- Covers the inner end of a front wheel's hub motor on a mower, where cut grass flies about
- Datum: the wheel's middle plane, inward positive, mm
- Motor: flat end at 26, 104.6 across, turning with the wheel; nothing on it to fix to
- Tyre: rubber, bore 101 before fitting, runs past the motor's end to 33, then widens to 104 at 34.8 and ends at 36
- Turns at 66 rpm; hit by clippings and twigs, hosed down, in sunlight
- Must come off without harm when a tyre is changed
- Quantity: 40,000 a year

The motor offers no threads, but the tyre does offer a grip: its bore is 3.5 % smaller than the motor and runs 7 mm past it. The cap uses that. Its rim has the motor's own diameter, 104.6 mm, and stands on the motor's end inside the stretched rubber.

A bead at the open edge is 0.8 mm higher than the rim. The rubber closes behind it and holds the cap without screws or glue. Since the bead is the widest place and lies at the open edge, the cap leaves a plain two-plate mould.

The face is slightly domed, 2.4 to 2.5 mm thick, and ends at 37 mm, about level with the tyre, so little grass can catch on it. A shallow step at 38 mm radius divides it.

ASA suits an outdoor part that only has to keep dirt off, and is tough enough to be levered out.

The part in CadQuery (millimetres):

```python
"""Hub cap."""

import math
import cadquery as cq

CAP_BEAD = 0.8
HUB_MOTOR_R = 52
HUB_MOTOR_ENDS = (-26, 24)


def rounding(before, corner, after, radius):
    """The points where an arc of the given radius leaves and rejoins the sides of a corner."""
    spot = cq.Vector(*corner)
    back, on = (cq.Vector(*before) - spot).normalized(), (cq.Vector(*after) - spot).normalized()
    leg = radius / math.tan(back.getAngle(on) / 2)
    start, end = spot + back * leg, spot + on * leg
    return (start.x, start.y), (end.x, end.y)


seat = -HUB_MOTOR_ENDS[0]
rim = (HUB_MOTOR_R + 0.3, seat + 3.2)

crown = rounding((0, 37), (20, 37), (38, 36), 150)
shoulder = rounding((38.3, 35.2), (HUB_MOTOR_R + 0.2, 34.8), rim, 1.5)
ceiling = rounding((36.5, 33.6), (20, 34.5), (0, 34.5), 150)

# A section (radius, z) revolved about z.
cap = (
    cq.Workplane("XZ")
    .moveTo(0, 37)
    .lineTo(*crown[0])
    .tangentArcPoint(crown[1], relative=False)
    .lineTo(38, 36)
    .lineTo(38.3, 35.2)
    .lineTo(*shoulder[0])
    .tangentArcPoint(shoulder[1], relative=False)
    .lineTo(*rim)
    .lineTo(HUB_MOTOR_R + 0.3 + CAP_BEAD, seat + 2.5)
    .lineTo(HUB_MOTOR_R + 0.35 + CAP_BEAD, seat)
    .lineTo(HUB_MOTOR_R - 2, seat)
    .lineTo(HUB_MOTOR_R - 2.3, 32.4)
    .lineTo(37, 32.8)
    .lineTo(36.5, 33.6)
    .lineTo(*ceiling[0])
    .tangentArcPoint(ceiling[1], relative=False)
    .lineTo(0, 34.5)
    .close()
    .revolve(360, (0, 0, 0), (0, 1, 0))
)

result = cap
```
